An upright aluminium tube, 80 mm wide and 60 mm deep with 5 mm walls, carries a patrol robot's screen and camera head, and this piece joins its lower end to a steel plate with six M8 threads at 62 mm to each side of the tube's axis and at 0 and 48 mm ahead and behind. Someone leaning on the head brings a moment of 228 N m from any side, and a bundle of leads rises into the tube through a 60 × 40 mm opening in the plate. The mast is lowered with this end first through a deck opening of 200 × 176 mm with 40 mm corners, centred 9 mm ahead of its axis, and 150 are needed a year.

A flat flange does this job: laser-cut from 8 mm 6061, so that it can be welded to the aluminium tube. Its outline of 160 × 140 mm with 15 mm corners covers the six screws and passes the deck's opening.

Leaning sideways is the harder case, because the screws lie 22 mm outside the tube's wall. The plate outside the tube is too limber to hold the flange up on its edge, so it tips about the tube's pressed wall. The three far screws lie 102 mm from there and pull with 745 N each. That bends the plate beside the tube with 2,235 × 22 = 49,200 N mm. Over a section of 140 × 8 mm this is 33 MPa, low enough for metal softened by the weld.

The holes are 9 mm, so the mast can be set straight before the screws are tightened.

The leads pass through an opening of 60 × 40 mm with 10 mm corners, the same as in the plate below. It leaves a 5 mm ledge inside the tube.

The part in OpenSCAD (millimetres):

```openscad
// Mast foot.

$fn = 96;

eps = 0.01;

SIDES = [1, -1];
CLEAR_M8 = 9;
FLANGE_T = 8;
MAST_FOOT = [160, 140];
MAST_BOLTS = [124, 48];
MAST_WAY = [60, 40];

module rounded_rectangle(size, r) {
    offset(r = r)
        square([size[0] - 2 * r, size[1] - 2 * r], center = true);
}

module mast_bolts() {
    for (s = SIDES, k = [-1, 0, 1])
        translate([s * MAST_BOLTS[0] / 2, k * MAST_BOLTS[1]])
            children();
}

module foot() {
    linear_extrude(height = FLANGE_T)
        difference() {
            rounded_rectangle(MAST_FOOT, 15);
            rounded_rectangle(MAST_WAY, 10);
            mast_bolts()
                circle(d = CLEAR_M8);
        }
}

foot();
```
